This wall closes the cutting chamber round a mower's right blade and then guides clippings out at the rear; 200 a year. From the right blade's axis at the cutting plane, the blade sweeps 201 mm at 76 m/s, the left axis is 388 mm to the left and 131 mm behind, and the roof's underside is 68 mm up, dropping to 28 mm from 124 mm right of the axis outward. A straight front wall runs parallel to the line of axes, its inside face 206 mm in front of that line, and joins at the blade's front, square to the line from the right axis; the roof ends 340 mm behind the axis, and on its rear part stands an upright guide plate 6.35 mm thick, centred 11 mm to the right of the axis, which brings in up to 600 N sideways, as high as 190 mm above the roof. Under the roof, centred 276 mm behind the axis, a steel tube 30 mm wide, 20 mm high and 2 mm thick runs from the inner face of the outlet wall across to the left blade's chamber wall, welded to both and to the roof.

I make chamber wall and outlet wall from one strip, so there is no joint between them to catch clippings. It is 3.04 mm S235, 80 mm high, laser-cut, rolled at one end and folded at the other, then welded under the roof.

The rolled half circle has an inside radius of 206 mm, 5 mm outside the blade tips. From its rear end the strip runs on straight for about 60 mm and is then folded by 71 degrees, to point straight aft for 125 mm as far as the roof's edge.

The place of the fold is chosen so that the aft wall stands centred under the guide plate. The plate's load then goes down into the wall and the tube welded square to it, and not into the flat roof alone. The wall by itself would yield: 600 N at 190 mm is 114 N m, and across 125 x 3.04 mm of sheet (193 mm³) that makes about 590 MPa, against 235 MPa for S235. The tube (1050 mm³) takes the same moment at about 109 MPa.

Where the roof steps down on the right, 107 degrees of the arc is cut to 40 mm high in the blank.

CAD program (build123d, mm):

```python
"""Outlet skirt.

Drawn about the right blade's axis, with z = 0 at the cutting plane, but turned: x points along the line of axes, away from the left blade.
ROTORS and DECK_BACK are places on the machine, with x to the left and y to the rear.
"""

from math import acos, atan2, cos, degrees, radians, sin
from build123d import *

SIDES = RIGHT, LEFT = -1, 1
T_SHEET = 3.04
T_LINK = 6.35
T_IDLER = 9.53
ROTORS = {RIGHT: (-197, -132), LEFT: (191, -1)}  # the swaths overlap by 14 and together are 790 wide
STAGGER = degrees(atan2(ROTORS[LEFT][1] - ROTORS[RIGHT][1], ROTORS[LEFT][0] - ROTORS[RIGHT][0]))
SKIRT_R, SKIRT_DROP, ROOF, LEDGE, STEP_ROOM = 206, 12, 68, 28, 24  # the roof steps down to a ledge under the linkage on each side
DECK_TOP = ROOF + T_SHEET
DECK_BACK = 207.6
INSET = {RIGHT: 36, LEFT: 0}
BAR_X = 384
STEP_X = {s: BAR_X - INSET[s] - STEP_ROOM for s in SIDES}
END_PLAY = 0.6
SHOE_FLANGE = (36, 5)
SHOE_LENGTH = SHOE_FLANGE[1] + T_IDLER + END_PLAY
BRACKET_X = 198
GUIDE_SHIM, GUIDE_WASHER = 2, (11, 34, 3)
GUIDE_FACE = BRACKET_X + GUIDE_SHIM + GUIDE_WASHER[2]
TOWER_X = GUIDE_FACE + (SHOE_LENGTH - SHOE_FLANGE[1] - T_LINK) / 2


def polar(r, angle, centre=(0, 0)):
    return centre[0] + r * cos(radians(angle)), centre[1] + r * sin(radians(angle))


def heading(a, b):
    return degrees(atan2(b[1] - a[1], b[0] - a[0]))


def corners(points):
    """How far a polyline turns to the left at each of its inner points."""
    return [(heading(b, c) - heading(a, b) + 180) % 360 - 180 for a, b, c in zip(points, points[1:], points[2:])]


def beside(points, gap):
    """The polyline that runs gap to the left of this one."""
    headings = [heading(a, b) for a, b in zip(points, points[1:])]
    turns = [0, *corners(points), 0]
    return [polar(gap / cos(radians(turn / 2)), h + turn / 2 + 90, p) for p, h, turn in zip(points, [headings[0], *headings], turns)]


def rounded(points, radius=0):
    """A polygon with round corners; a third number on a point is its own radius."""
    with BuildSketch() as outline:
        Polygon(*[p[:2] for p in points], align=None)
        for x, y, *own in points:
            if r := own[0] if own else radius:
                fillet(outline.vertices().sort_by_distance((x, y, 0))[0], r)
    return outline.sketch


def folded(points, t, radius):
    """The section of a folded sheet whose metal lies to the left of the points."""
    turns = [0, *corners(points), 0]
    near = [(*p, 0 if not turn else radius + t * (turn > 0)) for p, turn in zip(points, turns)]
    far = [(*p, 0 if not turn else radius + t * (turn < 0)) for p, turn in zip(beside(points, t), turns)]
    return rounded(near + far[::-1])


def half_section(profile):
    """Points (radius, z) as a sketch to revolve about z."""
    return Plane.XZ * rounded(profile)


OUTLET_X = TOWER_X + (T_LINK - T_SHEET) / 2


def skirt(side, run):
    outside, wall = SKIRT_R + T_SHEET, STEP_X[side] - T_SHEET - side * ROTORS[side][0]
    with BuildPart() as strip:
        with BuildSketch(Plane.XY.offset(-SKIRT_DROP)):
            Circle(outside)
            Circle(SKIRT_R, mode=Mode.SUBTRACT)
            Rectangle(outside, 2 * outside, align=(Align.MAX, Align.CENTER), mode=Mode.SUBTRACT)
            add(folded([(0, -SKIRT_R), *run], T_SHEET, T_SHEET))
        extrude(amount=ROOF + SKIRT_DROP)
        for x, z in ((wall, LEDGE), (wall - T_SHEET, ROOF - T_SHEET)):
            half = degrees(acos(x / outside))
            revolve(Rot(0, 0, -STAGGER - half) * half_section([(SKIRT_R - 1, z), (outside + 1, z), (outside + 1, DECK_TOP), (SKIRT_R - 1, DECK_TOP)]), revolution_arc=2 * half, mode=Mode.SUBTRACT)
    return strip.part


x, y = polar(SKIRT_R, 90 + STAGGER, ROTORS[RIGHT])
straight = (-OUTLET_X - x) / cos(radians(STAGGER))
corner = (-straight, -SKIRT_R)

result = skirt(RIGHT, [corner, polar(DECK_BACK - y - straight * sin(radians(STAGGER)), 270 - STAGGER, corner)])
```
